Cover the outer side of an exoskeleton's right shank. Datum: knee axis, y up the leg, z outward from the rail's inner face.

- The rail is 72.4 mm wide and 6 mm thick. M3 screws come through it at x = ±30, y = -92 and -120. Beside them its ribs reach out to x = ±25 and up to z = 17.
- A sleeve from the ankle, 71.8 mm wide, with rounded shoulders and its top at z = 58.4, slides inside. Its upper end moves between y = -163 and -273, and must stay covered.
- A raised rim on that sleeve comes up to y = -286.
- Leads lie in waves inside, up to z = 40.
- The knee bends to 110 degrees. The knee's own cover reaches 36 to 41 mm behind the thigh's line, from the axis to 73 mm above it. Keep 10 mm of finger room there.
- White, smooth and wipeable. 60 a year, no moulds.

The sleeve sets the section. With 0.6 mm of clearance and a 2 mm wall, the cover is 77 mm wide and 61 mm high. It ends at y = -285, which is 1 mm short of the sleeve's rim at the shortest setting and still overlaps the sleeve by 12 mm at the longest.

The bent knee sets the upper end and its rear corner. With the same 25 mm radius as the front, the covers would close to about 1 mm at 110 degrees. A 34 mm radius, set lower, keeps 12 mm. That meets the 10 mm asked, but the least gap for a finger is 25 mm (ISO 13854), so the powered knee could still trap one. The end is therefore cut off parallel to the back of the bent thigh, 69 mm from the thigh's line. The knee's cover reaches 41 mm of that, which leaves 28 mm, and still over 25 mm when the knee's end stop gives 2 degrees more. The cover starts at y = -61 in front and y = -87 behind, just above the rear lug.

The rail's ribs reach into the same gap, 18 mm from the bent knee's cover. The rail's designer is asked to start them 10 mm lower, at y = -80, which leaves 27 mm. Without ribs the rail is at least 69 mm wide there, against 52 mm of metal across its lead port.

The cut bares that port, at y = -62. The designer of the straps and pads is asked for a slack cap of white coated cloth over the 78 mm wide opening, held by hook-and-loop tape inside the cut edge and on the rail above the port. A finger pushes the cloth in, so the cap takes up none of the room.

Four lugs stand on the rail and hold heat-set M3 inserts in 4 mm holes. They end above y = -125, clear of the sleeve at its highest. Beside the rail the walls reach down to its inner face; above y = -90 they curve in over the rail, so they stop 6.3 mm up.

Sintered PA12 forms the curved shell and the lugs in one piece, then it is smoothed and painted.

CAD program (CadQuery, mm):

```python
"""Right shank cover."""

from math import acos, atan2, cos, degrees, hypot, radians, sin
import cadquery as cq


def polar(radius, angle, centre):
    return centre[0] + radius * cos(radians(angle)), centre[1] + radius * sin(radians(angle))


def pairs(*points):
    """Each point and its image across the centre line."""
    return [(side * x, y) for x, y in points for side in (1, -1)]


def box_corners(x0, x1, y0, y1, low, high=None):
    """The four corner circles of a rectangle, with radius low at y0 and high at y1."""
    high = high or low
    return [(x0 + low, y0 + low, low), (x1 - low, y0 + low, low), (x1 - high, y1 - high, high), (x0 + high, y1 - high, high)]


def inset(circles, by):
    return [(x, y, r - by) for x, y, r in circles]


RAIL_T = 6
WALL = 2
LINK_TOP = 61
LINK_HALF, LINK_START, LINK_CORNER = 38.5, 49, 25
ANKLE_SKIRT = 27  # how far the cover runs on below the rail's end
RAIL_END = 258
LINK_END = RAIL_END + ANKLE_SKIRT
LINK_SCREWS = pairs((30, -92), (30, -120))
CALF_CORNER = (4.5, -92, 34)  # rounds the rear edge down to the cut end
KNEE_BEND, KNEE_REACH, FINGER_ROOM = 110, 41, 28  # how far the knee's cover reaches behind the thigh's line, and the room left beyond it


def tangent(a, b):
    """The direction, from their centres, in which a taut band leaves circle a and meets circle b."""
    return degrees(atan2(b[1] - a[1], b[0] - a[0]) - acos((a[2] - b[2]) / hypot(b[0] - a[0], b[1] - a[1])))


def outline(circles, z=0):
    """The taut band led anticlockwise round circles (x, y, radius)."""
    normals = [tangent(a, b) for a, b in zip(circles, circles[1:] + circles[:1])]
    x, y, r = circles[0]
    band = cq.Workplane("XY", origin=(0, 0, z)).moveTo(*polar(r, normals[-1], (x, y)))
    for k, (x, y, r) in enumerate(circles):
        start, end = normals[k - 1], normals[k]
        sweep = (end - start) % 360
        band = band.threePointArc(polar(r, start + sweep / 2, (x, y)), polar(r, end, (x, y)))
        if k < len(circles) - 1:
            after = circles[k + 1]
            band = band.lineTo(*polar(after[2], end, after))
    return band.close()


def block(x0, x1, y0, y1, z0, z1):
    return (
        cq.Workplane("XY")
        .box(abs(x1 - x0), abs(y1 - y0), abs(z1 - z0))
        .translate(((x0 + x1) / 2, (y0 + y1) / 2, (z0 + z1) / 2))
    )


def pebble(foot, crown, base, shoulder, top, wall=0):
    """A cover's body: upright on the outline foot to its shoulder, then curving over to the flat crown. With wall, the room inside."""
    sections = []
    for angle in range(0, 91, 15):
        f = 1 - cos(radians(angle))
        circles = [tuple(a + (b - a) * f for a, b in zip(low, high)) for low, high in zip(inset(foot, wall), crown)]
        sections.append(outline(circles, shoulder + (top - wall - shoulder) * sin(radians(angle))).val())
    bottom = base - (1 if wall else 0)
    upright = outline(inset(foot, wall), bottom).extrude(shoulder - bottom)
    return cq.Workplane(obj=cq.Solid.makeLoft(sections)).union(upright)


far = -LINK_END - 40
foot = box_corners(-LINK_HALF, LINK_HALF, far, -LINK_START, 20, LINK_CORNER)
foot[2] = CALF_CORNER
crown = [(x, y - (10 if y > far / 2 else 0), r) for x, y, r in inset(foot, 14)]

# X runs out from the back of the bent thigh
knee = block(0, KNEE_REACH + FINGER_ROOM, -100, 100, -1, LINK_TOP + 1).rotate((0, 0, 0), (0, 0, 1), -KNEE_BEND)

cover = (
    pebble(foot, crown, 0, LINK_TOP - 18, LINK_TOP)
    .cut(pebble(foot, crown, 0, LINK_TOP - 18, LINK_TOP, WALL))
    .cut(block(-50, 50, far - 1, -LINK_END, -1, LINK_TOP + 1))
    .cut(block(-50, 50, foot[2][1] + 2, 0, -1, RAIL_T + 0.3))
    .cut(knee)
)
for x, y in LINK_SCREWS:
    cover = cover.union(block(x * 0.85, x * 1.24, y - 4.5, y + 4.5, RAIL_T, RAIL_T + 10))
cover = cover.cut(cq.Workplane("XY", origin=(0, 0, RAIL_T)).pushPoints(LINK_SCREWS).circle(4 / 2).extrude(8))

result = cover.mirror("YZ")
```
